A stay holds a cabinet's right-hand door open. Its arm ends in an upright pin that slides along this part, which is fixed to the door. Datum: x from the door's hinge edge toward its free edge, y inward from its outer face, z up from 1 mm above the arm.

- Door rail: flat at y = 22, with M4 threads at x = 236 and 400, z = 17.
- The pin, 7 mm in diameter, moves along y = 38: x = 375.4 with the door shut, 164.1 at 108° and 160.3 at 111°.
- A loose bush rides on the pin. Its collar, 12 mm in diameter and 2 mm high, must drop in and hold the door between 108° and 111°. Its 19 mm flange stays on top.
- With the bush lifted, the pin must stop the door by 115°.
- Wind load: 540 N along the arm, 15° from the door.
- Rain reaches it when the door is open. 200 a year.

One slot can guide, catch and stop. The part is an angle of 2 mm stainless sheet, laser cut and folded once. The 26 mm leg is screwed to the door rail, and the 34 mm leg lies flat over the arm. Stainless keeps the slot smooth where a coat would wear off.

The slot is 7.5 mm wide, so the pin has 0.25 mm on each side. It runs 12 mm past the shut position. Toward the hinge it widens to 12.5 mm, just long enough for the collar to sit between 108° and 111°. The sheet is as thick as the collar is high, so the flange rests on top.

With the bush lifted, the thinner pin runs on to the end of the wide part and stops the door at 113°. A wind that opens the door presses the collar on the end of the hole with 520 / (12 x 2) = 22 MPa; one that shuts it bears on the two corners where the slot narrows. Beyond the hole 8 mm of metal remains.

The model, in build123d:

```python
"""Right stay track. It is drawn as the left one and then mirrored, so the brief's x is -x in the result."""

from functools import cache
from math import cos, radians, sin, sqrt
from build123d import *

PLATE = 2
DOOR_ANGLE = {"left": 111, "right": 108}
HINGE_X, HINGE_IN, HINGE_Y = 780, 11, 8
STIFF_Y = 22
STAY_PIVOT = (660, 55)
STAY_L = 245
STAY_PLAY = 0.25
STAY_PIN = (7, 12)
BUSH_COLLAR = (12, PLATE)
TRACK_X, TRACK_Y, TRACK_SCREW_X = (146, 420), 38, (236, 400)
TRACK_SCREW_Z = 17  # above the track's underside
Y = Vector(0, 1, 0)
Z = Vector(0, 0, 1)
CUT = Mode.SUBTRACT
STANDING = (Align.CENTER, Align.CENTER, Align.MIN)


def on(point, way):
    """A place at the point, with its z axis along the way."""
    return Location(Plane(Vector(point), z_dir=way))


def bosses(points, way, d, length, mode=Mode.ADD):
    with Locations(*[on(p, way) for p in points]):
        Cylinder(d / 2, length, align=STANDING, mode=mode)


def holes(points, way, d, depth):
    bosses(points, way, d, depth, CUT)


def run(section, axis, span, mode=Mode.ADD):
    """Extrudes a sketch over a span of "x" (drawn in y, z), "y" (in x, z) or "z" (in x, y)."""
    plane = {"x": Plane.YZ.offset(span[0]), "y": Plane.XZ.offset(-span[1]), "z": Plane.XY.offset(span[0])}[axis]
    extrude(plane * section, amount=span[1] - span[0], dir=plane.z_dir, mode=mode)


def folded(line, t, r=None):
    """The section of a folded sheet. The metal lies to the left of the line."""
    line, r = [Vector(p) for p in line], r or t
    ways = [(b - a).normalized() for a, b in zip(line, line[1:])]
    turns = list(zip([ways[0], *ways], [*ways, ways[-1]]))
    far = [p + Z.cross(a + b) * (t / (1 + a.dot(b))) for p, (a, b) in zip(line, turns)]
    with BuildSketch() as section:
        Polygon(*line, *reversed(far), align=None)
        for p, q, (a, b) in list(zip(line, far, turns))[1:-1]:
            inside, outside = (q, p) if a.cross(b).Z > 0 else (p, q)
            fillet(section.vertices().sort_by_distance(inside)[0], r)
            fillet(section.vertices().sort_by_distance(outside)[0], r + t)
    return section.sketch


def slots(points, length, width, angle=0):
    with BuildSketch() as field:
        with Locations(*points):
            SlotOverall(length, width, rotation=angle)
    return field.sketch


def stay_pin(angle):
    """Where the stay's pin lies along the door, at this opening."""
    x, y, a = HINGE_X - STAY_PIVOT[0], STAY_PIVOT[1] - HINGE_Y, radians(angle)
    along, across = x * cos(a) - y * sin(a), x * sin(a) + y * cos(a) - (TRACK_Y - HINGE_Y)
    return HINGE_IN + along + sqrt(STAY_L**2 - across**2)


@cache
def make_left_stay_track():
    """Its underside is on z = 0. The slot's near end stops the door, and is widened so that the bush's collar drops in."""
    near, held, far = stay_pin(max(DOOR_ANGLE.values())) + STAY_PLAY, stay_pin(min(DOOR_ANGLE.values())) - STAY_PLAY, stay_pin(0) + 12
    with BuildPart() as track:
        run(folded([(STIFF_Y, 26), (STIFF_Y, 0), (TRACK_Y + 18, 0)], PLATE), "x", TRACK_X)
        for end, (d, _) in ((far, STAY_PIN), (held, BUSH_COLLAR)):
            run(slots([((near + end) / 2, TRACK_Y)], end - near + d + 2 * STAY_PLAY, d + 2 * STAY_PLAY), "z", (0, PLATE), CUT)
        holes([(x, STIFF_Y, TRACK_SCREW_Z) for x in TRACK_SCREW_X], Y, 4.5, PLATE)
    return track.part


piece = make_left_stay_track()

with BuildPart() as other_hand:
    mirror(piece, Plane.YZ)

result = other_hand.part
```
